If the robot gets stuck, somebody hauls it back by its tether. This part takes that pull from the tether's socket into the frame, and a draw line is tied to it as well.

Datum: the aft face of the rear cross member, in the middle plane, heights from the hip axis.
- **Cross member:** two 3.4 mm holes at y = ±5.5, 4 mm below the axis, reached from the front.
- **Socket:** its panel face is centred 34 mm aft and 4 mm below the axis. It points 15° down, to keep the tether clear of a camera. It needs an 11.1 mm hole with flats 10.3 mm apart. Behind the panel it has a flange 12.4 mm high across its flats and a body that reaches 15 mm back from the panel face, with wires soldered on.
- **Shroud:** leaves 21 mm of width inside, and 18.6 mm at its aft end, where the panel stands.
- **Above and below:** a limit switch on the cross member's aft face comes down to 0.9 mm above the axis. A circuit board lies 14.5 mm below the axis and reaches 26 mm aft.

Loads at the plug are 100 N straight back and 30 N sideways. The line pulls up to 30 N. We need 30 a year.

A hauled robot hangs on this piece, so it is metal: 6061-T6, milled from the side as one outline 18 mm wide, then anodised black.

From the side it is a foot, a floor and an upright head. The foot's face is cut 15° off square to the socket's axis, so the tilt is built in and no wedge is needed. Two M3 threads, 6.8 mm deep, take the screws from the cross member.

The head is 3 mm thick and holds the socket; the two flats stop it turning. The floor passes below the socket and leaves its back open for soldered wires. With 100 N along the socket's axis, 9.95 mm above the middle of the 3.1 mm floor, the bending is 995 N mm on 28.8 mm³, or 35 MPa.

Inner corners have 2.2 mm radii, which suit a cutter and end just under the socket's flange. Below the head, a 9 mm lug with a 4 mm eye takes the draw line.

The model, in build123d:

```python
"""Tether anchor. Takes the tether's pull from the socket to the rear cross member; a draw line ties into its eye.

The origin is the centre of the panel's aft face, 34 mm aft of the cross member and 4 mm below the hip axis.
x runs aft along the socket's axis, which points 15 degrees down in the robot.
"""

import math
from build123d import *

ANGLE_T = 3
ANGLE_OUT = 2
BAR_FACE = ANGLE_OUT - ANGLE_T
BLOCK_OUT = 33
SOCKET_UP = -4
SOCKET_D = 11
SOCKET_FLATS = 10.2
SOCKET_TILT = 15  # down, so that a taut tether passes under the folded camera's lens
ANCHOR_W, ANCHOR_T, ANCHOR_TOP, ANCHOR_FLOOR, ANCHOR_LOW, ANCHOR_R = 18, 3, 7.5, -8.4, -11.5, 2.2
ANCHOR_FOOT_X, ANCHOR_FOOT_TOP, ANCHOR_SCREW_Y, ANCHOR_SCREW_UP, ANCHOR_THREAD = -21, -4.3, 5.5, -4, 6.8
EYE_D, EYE_Z, LUG_W, LUG_R = 4, -14.5, 9, 3.5
BOTTOM = (Align.CENTER, Align.CENTER, Align.MIN)
TILTED = Pos(BLOCK_OUT, 0, SOCKET_UP) * Rot(0, SOCKET_TILT, 0)  # this part's place from the hip axis, which lies 1 mm aft of the cross member's face
ANCHOR_SCREWS = [Plane((BAR_FACE, side * ANCHOR_SCREW_Y, ANCHOR_SCREW_UP), z_dir=(1, 0, 0)).location for side in (-1, 1)]


def anchor_outline(plane):
    """From the side: the foot on the cross member, a floor under the socket, the head that holds it, and the draw line's lug."""
    tilt = math.radians(SOCKET_TILT)
    heel, toe = (((BAR_FACE - BLOCK_OUT - z * math.sin(tilt)) / math.cos(tilt), z) for z in (ANCHOR_LOW, ANCHOR_FOOT_TOP))
    low, top = EYE_Z - LUG_W / 2, EYE_Z + LUG_W / 2
    lug = [(0, low), (LUG_W, low), (LUG_W, top)]
    roots = [(0, ANCHOR_LOW), (0, top), (-ANCHOR_T, ANCHOR_FLOOR), (ANCHOR_FOOT_X, ANCHOR_FLOOR)]
    with BuildSketch(plane) as outline:
        Polygon(heel, roots[0], *lug, roots[1], (0, ANCHOR_TOP), (-ANCHOR_T, ANCHOR_TOP), *roots[2:], (ANCHOR_FOOT_X, ANCHOR_FOOT_TOP), toe, align=None)
        for corners, radius in ((roots, ANCHOR_R), (lug, LUG_R)):
            fillet([outline.vertices().sort_by_distance(corner)[0] for corner in corners], radius)
    return outline.sketch


def flatted(plane, d, flats):
    """A circle with a flat above and below."""
    with BuildSketch(plane) as outline:
        Circle(d / 2)
        Rectangle(d + 1, flats, mode=Mode.INTERSECT)
    return outline.sketch


with BuildPart() as anchor:
    extrude(anchor_outline(Plane.XZ), ANCHOR_W / 2, both=True)
    extrude(flatted(Plane.YZ, SOCKET_D + 0.1, SOCKET_FLATS + 0.1), -ANCHOR_T, mode=Mode.SUBTRACT)
    with Locations(Plane((LUG_W / 2, 0, EYE_Z), z_dir=(0, 1, 0))):
        Hole(EYE_D / 2)
    with Locations(*[TILTED.inverse() * place for place in ANCHOR_SCREWS]):
        Cylinder(3 / 2, ANCHOR_THREAD, align=BOTTOM, mode=Mode.SUBTRACT)
        Cylinder(2.5 / 2, ANCHOR_THREAD + 1, align=BOTTOM, mode=Mode.SUBTRACT)

result = anchor.part
```
